One end of a small unbalanced rotor needs a bearing that is also its brake: running dry, it should hold the rotor to about 39 Hz against 1 N mm of drive. It turns in an ABS ring of 18.3 mm bore and carries 0.57 N, which turns with the rotor. Heights are from the ledge at the foot of that ring: the steel weight on the same shaft begins at 1.75 mm, and inside 8 mm radius the case is open down to its floor at -1.2 mm. The shaft reaches from -0.55 mm upward, with a 1.5 mm shank and a knurl 1.6 mm across its crests. We build 50,000 rotors a year.

Friction has to do useful work here, so the running radius is large. At 9 mm and an assumed friction of 0.2, the load brakes with 0.2 x 0.57 x 9 = 1.0 N mm, which is what is asked. The real friction needs a test. Acetal can run dry on ABS at the 2.2 m/s of the rim.

The disc is 18 mm across, 0.3 mm under its ring, and 1.6 mm thick. That thickness alone is a short grip on the shaft, so a 4.5 mm hub goes on 0.7 mm into the open space below; its end is 0.65 mm above the floor as drawn, and 0.5 mm when the disc sinks by its 0.15 mm of end play onto the ledge. A gate's stub must stay under that 0.5 mm. The mould parts at the disc's face, which keeps the seam off the running rim. The 1.5 mm bore lets only the knurl's crests cut in.

The model, in build123d:

```python
"""Journal. A disc with a hub, pressed on up to the weight. The ledge at the foot of its ring is at z = -7.6."""

from build123d import *

DRAFT, ROOT_R = 1, 0.4  # of moulded walls, and the blend at the foot of ribs and bosses
BOSS_Z = 7.6
END_PLAY = 0.15
LEAD_IN = 0.3
HUB_D = 4.5
JOURNAL_D = 18
JOURNAL_W = 1.6
JOURNAL_HUB_H = 0.7
MOULDED_BORE = 1.5
UP = (Align.CENTER, Align.CENTER, Align.MIN)
FACE_Z = BOSS_Z - END_PLAY
JOURNAL_FOOT, JOURNAL_TOP = -FACE_Z - JOURNAL_HUB_H, JOURNAL_W - FACE_Z


def edges_at(part, z):
    """The edges that lie level at that height."""
    return part.edges().filter_by(Plane.XY).filter_by_position(Axis.Z, z - 0.01, z + 0.01)


def pin(at, d, start, end, taper=DRAFT, mode=Mode.ADD):
    """A round boss or cored hole, d across at start and narrowing toward end."""
    with BuildSketch(Plane.XY.offset(start)) as section:
        with Locations(at):
            Circle(d / 2)
    extrude(section.sketch, abs(end - start), dir=(0, 0, end - start), taper=taper, mode=mode)


def lead_in(at, d, z, way, size=LEAD_IN):
    """The chamfer at the mouth of a hole that goes in that way along z."""
    with Locations(Plane((*at, z), z_dir=(0, 0, way))):
        Cone(d / 2 + size, d / 2 - LEAD_IN, size + LEAD_IN, align=UP, mode=Mode.SUBTRACT)


def bore(d, start, end):
    pin((0, 0), d, start, end, taper=0, mode=Mode.SUBTRACT)
    lead_in((0, 0), d, start, 1)
    lead_in((0, 0), d, end, -1)


with BuildPart() as journal:
    pin((0, 0), JOURNAL_D, -FACE_Z, JOURNAL_TOP, taper=0)
    pin((0, 0), HUB_D, -FACE_Z, JOURNAL_FOOT)
    fillet(edges_at(journal, -FACE_Z).sort_by(SortBy.LENGTH)[0], ROOT_R)
    bore(MOULDED_BORE, JOURNAL_FOOT, JOURNAL_TOP)

result = journal.part
```
